Grease must stay in, and dust out, at the joint between a bearing's retainer and its housing in a robot's forearm joint. 400 seals a year.

- Both joint faces are flat rings, 156 mm outside.
- A spigot on the retainer, 129.9 mm in diameter, passes through the joint.
- Eight M5 screws cross it on a 143 mm circle.
- The retainer stops on the bearing, not on the housing. The gap between the faces is therefore 2.0 mm, and varies by ±0.15 mm with the bearing and the depth of its seat.
- Mineral grease at bearing temperature, no pressure.

The joint is opened only when the bearing is changed.

The gap is set by other parts and wanders by 0.15 mm either way, so the seal has to be thick enough to absorb that. At 2.5 mm it is squeezed by 0.5 mm, or 20%, and stays between 14 and 26% over the whole range. Anything thinner than 2.15 mm would be loose in the widest gap.

NBR withstands mineral grease. The ring is 156 mm outside, flush with the faces, and its 131 mm bore passes the spigot with about 0.5 mm a side. The strip is 12.5 mm wide. Eight 5.5 mm holes leave more than 3 mm of rubber inside and outside each screw.

It is laser-cut from sheet, which needs no die for this quantity.

CAD program (CadQuery, mm):

```python
"""Roll gasket."""

import cadquery as cq

CLEAR = {3: 3.4, 4: 4.5, 5: 5.5, 6: 6.6, 8: 9, 10: 11, 12: 13.5, 16: 18}
JUNCTION_GASKET_T = 2.5
ROLL_BEARING = (90, 130, 16)
NOSE_R, NOSE_PCD = 78, 143

result = (
    cq.Workplane("XY")
    .circle(NOSE_R)
    .circle((ROLL_BEARING[1] + 1) / 2)
    .polarArray(NOSE_PCD / 2, 22.5, 360, 8)
    .circle(CLEAR[5] / 2)
    .extrude(JUNCTION_GASKET_T)
)
```
